Sixteen small anchors round the floor plate of a warehouse vehicle hold its sheet-metal skirt and the bumper rail outside it.

Measured from the floor plate's top and edge:
- The plate is 12.7 mm thick. At each anchor its edge has a notch 12.3 mm wide and 9.4 mm deep.
- The skirt's inner face stands 0.3 mm outside the plate's edge. It is flat along the flanks and curved to a radius of 534 mm at the ends; one part must suit both.
- An M4 screw comes in horizontally, 6 mm above the plate's top, and reaches 6.7 mm past the skirt's inner face.
- If the bumper snags on a rack leg, the wheels can pull with about 1.2 kN. Four anchors share it, 300 N each along the edge.
- The screw must come out and go back for repairs, with no access from behind.
- 3,200 a year.

With no access from behind, the thread has to be in the anchor itself. I cut it from 9.53 mm S235 plate, thick enough for all 6.7 mm of the screw, 1.7 diameters, which is ample for 300 N.

At 3,200 a year it should need no fixture. A tab 12 mm wide drops into the notch and sets the lug's place, and the lug's thickness fills the notch's depth and the 0.3 mm out to the skirt, with at most 0.15 mm to spare. The tab is 8 mm long and stops 4.7 mm short of the floor plate's underside, which leaves a pocket for weld.

Above the plate the lug is 24 mm wide and 16 mm high, so it stands on the plate 6 mm either side of the tab. Its face stays flat at the curved ends too: over 24 mm the arc bows by only 0.13 mm, and the skirt draws up to it. The laser does the outline, and the M4 hole is drilled and tapped.

The model, in CadQuery:

```python
"""Skirt lug. The screw's axis is x = y = 0 and y is up, so the floor plate's top is y = -6; the face toward the skirt is z = 9.53.
BASE_TOP and BUMPER_Z are the heights of the plate's top and of the screw above the ground."""

import cadquery as cq

PLATE = 9.53
BUMPER_Z = 38
SKIRT_LUG = (24, 16)
BASE_TOP = 32
LUG_TAB = (12, 8)

low = BASE_TOP - BUMPER_Z
lug = (
    cq.Workplane("XY", origin=(0, low, 0))
    .rect(SKIRT_LUG[0], SKIRT_LUG[1])
    .extrude(PLATE)
    .translate((0, SKIRT_LUG[1] / 2, 0))
)
# what drops into the floor plate's notches
tab = cq.Workplane("XY").box(*LUG_TAB, PLATE, centered=(True, False, False)).translate((0, low - LUG_TAB[1], 0))
lug = lug.union(tab)
lug = lug.cut(cq.Workplane("XY").circle(4 / 2).extrude(PLATE))

result = lug
```
